- Separates water hoses and heaters above from mains parts below. It slides in from behind under hanging leads.
- Datum: middle of the cabinet's width, rear face of its flanges, top of the two runners. y is positive to the rear.
- The flanges are 860 mm apart. Runners reach inward to x = ±409.
- A wall stands at y = -269; leads need at least 15 mm in front of the tray. Over the tray they hang down to z = 32.
- Rear covers end 2 mm below datum and start again 72 mm above. The gap between them must be closed. M4 threads at x = ±438, z = 35.
- Hose ports, 21 mm thread: x = 320, -80 and -140, z = 40.
- Manifold bolts, M4: x = 65, 175, -355 and -245, z = 27.
- A 10 mm drain elbow at x = 40, close to the rear.
- Water at up to 4 l/min if a hose bursts.
- 100 a year.

The tray has to be watertight, so the only hole in its floor is the drain. It is folded from 1 mm 304 stainless, its four corners are welded tight, and it is passivated.

At 854 mm wide it slides between the flanges with 3 mm each side and overlaps each runner by 18 mm. Its front stops at y = -250, leaving 19 mm for the leads and an edge trim.

Front and sides are 20 mm high, low enough to pass under the hanging leads. They hold about 4 litres, one minute of a burst hose. The 10 mm drain cannot carry the full 4 l/min, so the supply must be shut off within that time.

The rear wall is 70 mm high and widens to 892 mm. It closes the gap between the covers down to a 2 mm joint at each, laps the flanges and is screwed to them. Ports and manifolds are fixed to this wall too, in 21.5 and 5.5 mm holes, so they come out with the tray once their hoses and leads are off.

CAD program (FreeCAD, mm):

```python
"""Spill tray. y counts from the cabinet's front, so the datum lies at y = 530; the solid's x and z count from the datum.

MANIFOLD_Z, GALLERY_Z and the screws' heights count from the bench, 180 (TRAY_Z) below the datum.
"""

import math

import FreeCAD as App
import Part
from FreeCAD import Vector

WIDTH = 900
DEPTH = 530
HALF = WIDTH / 2
M5_FREE = 5.5
COVER_HALF = 446
COVER_SCREW_X = HALF - 12
TRAY_SCREWS = [(s * COVER_SCREW_X, 215) for s in (-1, 1)]
DRAIN_D = 10
TRAY_T, TRAY_HALF, TRAY_Y, TRAY_Z, TRAY_H, TRAY_BACK_H = 1, 427, 280, 180, 20, 70
TRAY_DRAIN = (40, 519)
MANIFOLD_X = 120
VENT_MANIFOLD_X = -300
MANIFOLD_Z = 200
MANIFOLD_BORE_Z = 20
MANIFOLD_BOLTS = (-55, 55)
MANIFOLD_BOLT_Z = 7
GALLERY_Z = MANIFOLD_Z + MANIFOLD_BORE_Z
MANIFOLD_FIXINGS = [(middle + x, MANIFOLD_Z + MANIFOLD_BOLT_Z) for middle in (MANIFOLD_X, VENT_MANIFOLD_X) for x in MANIFOLD_BOLTS]
INLET_X = 320
OUTLET_X = -80
VENT_PORT_X = -140
PORT_HOLE = 21.5


def line(a, b):
    return Part.LineSegment(a, b).toShape()


def rounded(points, radius):
    """The edges of a line through the points, its square corners rounded."""
    edges = []
    start = points[0]
    for a, b, c in zip(points, points[1:], points[2:]):
        u = (a - b).normalize()
        v = (c - b).normalize()
        p = b + u * radius
        q = b + v * radius
        middle = b + (u + v) * (radius * (1 - math.sqrt(0.5)))
        edges += [line(start, p), Part.Arc(p, middle, q).toShape()]
        start = q
    return edges + [line(start, points[-1])]


def section(normal, face, t):
    """The section of a folded sheet: one face runs through the points, the metal lies to its right, the inside radius is t.

    Its bends are square and turn right, seen against the normal.
    """
    rights = [(b - a).normalize().cross(normal) for a, b in zip(face, face[1:])]
    back = [p + (m + n) * (t / (1 + m.dot(n))) for p, m, n in zip(face, rights[:1] + rights, rights + rights[-1:])]
    edges = rounded(face, 2 * t) + [line(face[-1], back[-1])]
    edges += rounded(back[::-1], t) + [line(back[0], face[0])]
    return Part.Face(Part.Wire(edges))


def fold(normal, points, t, length):
    """A folded strip, centred on the plane of its points."""
    return section(normal, points, t).translated(normal * (-length / 2)).extrude(normal * length)


def pierce(normal, points, d):
    """Holes through the sheet that has one face on the plane of the points."""
    return [Part.makeCylinder(d / 2, 2 * 3.1, p - normal * 3.1, normal) for p in points]


def block(xs, ys, zs):
    return Part.makeBox(*(abs(b - a) for a, b in (xs, ys, zs)), Vector(min(xs), min(ys), min(zs)))


# Its floor has no hole but the drain, and its four corners are welded tight; these seams are not drawn
x, t, back = TRAY_HALF, TRAY_T, DEPTH + TRAY_T
middle = (TRAY_Y + back) / 2
tray = fold(
    Vector(1, 0, 0),
    [Vector(0, back, TRAY_BACK_H), Vector(0, back, 0), Vector(0, TRAY_Y, 0), Vector(0, TRAY_Y, TRAY_H)],
    t,
    2 * x - 4 * t,
)
parts = [
    fold(
        Vector(0, -1, 0),
        [Vector(x, middle, TRAY_H), Vector(x, middle, 0), Vector(-x, middle, 0), Vector(-x, middle, TRAY_H)],
        t,
        back - TRAY_Y - 4 * t,
    ),
    block((-x, x), (TRAY_Y, TRAY_Y + t), (2.5 * t, TRAY_H)),
    block((-COVER_HALF, COVER_HALF), (DEPTH, back), (2.5 * t, TRAY_BACK_H)),
]
for s in (-1, 1):
    parts.append(block((s * x, s * (x - t)), (TRAY_Y + t + 0.2, DEPTH - 0.2), (2.5 * t, TRAY_H)))
for part in parts:
    tray = tray.fuse(part).removeSplitter()

holes = pierce(Vector(0, 0, 1), [Vector(*TRAY_DRAIN, 0)], DRAIN_D)
holes += pierce(Vector(0, -1, 0), [Vector(u, back, GALLERY_Z - TRAY_Z) for u in (INLET_X, OUTLET_X, VENT_PORT_X)], PORT_HOLE)
holes += pierce(Vector(0, -1, 0), [Vector(u, back, z - TRAY_Z) for u, z in TRAY_SCREWS + MANIFOLD_FIXINGS], M5_FREE)

result = tray.cut(holes)
Part.show(result)
```
